- Holds men that have left a backgammon game, standing on edge in a row. Men are 36.5 mm across and 7 mm thick; a row is fifteen.
- It lies on the tray's floor along the walnut outer wall, between end walls 456 mm apart. It may take up to 50 mm of the floor's width.
- A block with its end plates, 164 mm long together, will sit in the middle and split it into two rows.
- The tray folds shut over a second one. Their floors then face each other 59 mm apart, and an identical rack comes opposite this one. Standing men must fit between.
- Fingers must be able to grip a standing man.
- 6,000 a year.

Men on edge need a round bed. The trough's radius is 19 mm, 0.75 mm more than theirs, so they drop in freely. It is 12 mm deep, which leaves two thirds of each man in reach of the fingers.

The height follows from the folded case. At 19.5 mm overall, 7.5 mm of wood stays under the trough. Two racks face to face then leave 59 - 2 x 7.5 = 44 mm between trough floors, enough for a 36.5 mm man.

The rack is walnut like the wall, 45 mm wide, with the trough's edges and outer corners rounded to 2 mm. A router cuts the open trough along the grain with a ball cutter. At 455.4 mm long, it has 0.3 mm of room at each end. Beside the middle block, each row gets 146 mm, more than the 105 mm that fifteen men need.

CAD program (FreeCAD, mm):

```python
"""Rack."""

import FreeCAD as App
import Part
from FreeCAD import Vector

TRAY_L = 480
WALL = 12
INNER_L = TRAY_L - 2 * WALL
SAW_PLAY = 0.3
RACK_W, RACK_H, RACK_L, LIP_R = 45, 19.5, INNER_L - 2 * SAW_PLAY, 2
TROUGH_R, TROUGH_DEPTH = 19, 12

trough = Part.makeCylinder(
    TROUGH_R,
    2 * RACK_L,
    Vector(0, -RACK_L, RACK_H - TROUGH_DEPTH + TROUGH_R),
    Vector(0, 1, 0),
)

rack = Part.makeBox(RACK_W, RACK_L, RACK_H, Vector(-RACK_W / 2, -RACK_L / 2, 0))
rack = rack.cut(trough).removeSplitter()

lip_edges = [
    e
    for e in rack.Edges
    if e.BoundBox.ZMin > RACK_H - 0.01 and e.BoundBox.YLength > RACK_L / 2
]
result = rack.makeFillet(LIP_R, lip_edges)
Part.show(result)
```
